Carries and drives one overhung drum of a beach machine. Distances in mm, outward from the seat of the inner lock nut:

- 2 to 62.4: two 608 bearings, bore 8, with a spacer tube between.
- 64.4 to 80.4: belt pulley, bore 8. Its two M4 set screws, at 90° to each other, bear at 67.9.
- 82 to 214: sleeve inside the drum. A 2 mm cross pin at 86 drives the drum.
- 215.6: seat of the outer lock nut. The drum's rim ends at 242, and nothing may pass it.

Both nuts are M8, 9.2 high, drawn to 8 N m. The drum presses up with at most 40 N at 162, and takes up to 0.84 N m.

Wet salt sand. Four a year.

The bores fix the diameter at 8 mm, so the question is whether the weakest section holds. That is the cross pin's hole.

- **Bending there:** 40 N × 76 mm = 3.0 N m on about 30 mm³ gives 100 MPa.
- **Nut tension:** 8 / (0.2 × 0.008) = 5 kN on the remaining 34 mm² gives 145 MPa.
- **Together:** about 245 MPa, so the bar is cold-drawn, with a yield of some 350 MPa.

303 stainless turns and threads cleanly. It pits in salt sooner than 316 would, so it needs rinsing.

The bar keeps its drawn surface under the bearings, but for the first 0.4 mm of the inner one. Only the ends are threaded, 13 and 22 mm long. At 245 mm overall it ends 7.6 mm inside the drum's rim. A flat 0.5 mm deep and 8 mm long takes one of the pulley's set screws, so the torque does not rest on friction. The ends have 1 mm chamfers for the nuts and bearings.

The part in CadQuery (millimetres):

```python
"""Axle. Cold-drawn bar. From the inner end outward: M8, seats for two 608 bearings, the pulley's flat, the cross pin's hole, M8.

z = 0 is the inner end, and +z points outward. The seat of the inner lock nut is at z = 10.6.
"""

import cadquery as cq

FLAT = 0.5
PULLEY_L = 16
PULLEY_HUB_L = 7
WASHER = {2: (2.2, 5, 0.3), 3: (3.2, 7, 0.5), 5: (5.3, 10, 1), 6: (6.4, 12, 1.6), 8: (8.4, 16, 1.6)}
AXLE_D = 8
AXLE_L, AXLE_INNER_Y, AXLE_CHAMFER = 245, 73, 1
RING_L = 2
PIN_D = 2
PIN_SUNK = 4
AXLE_FLAT_L = 8
PULLEY_Y = -RING_L
DRUM_Y = PULLEY_Y - PULLEY_L - WASHER[8][2]
AXLE_FLAT_AT = AXLE_INNER_Y - PULLEY_Y + PULLEY_HUB_L / 2
AXLE_PIN_AT = AXLE_INNER_Y - DRUM_Y + PIN_SUNK

flat = cq.Workplane("XY", origin=(0, AXLE_D - FLAT, AXLE_FLAT_AT)).box(AXLE_D, AXLE_D, AXLE_FLAT_L)
pin_hole = cq.Workplane("XZ", origin=(0, 0, AXLE_PIN_AT)).circle(PIN_D / 2).extrude(AXLE_D, both=True)

axle = (
    cq.Workplane("XY")
    .circle(AXLE_D / 2)
    .extrude(AXLE_L)
    .faces("<Z or >Z")
    .edges()
    .chamfer(AXLE_CHAMFER)
    .cut(flat)
    .cut(pin_hole)
)

result = axle
```
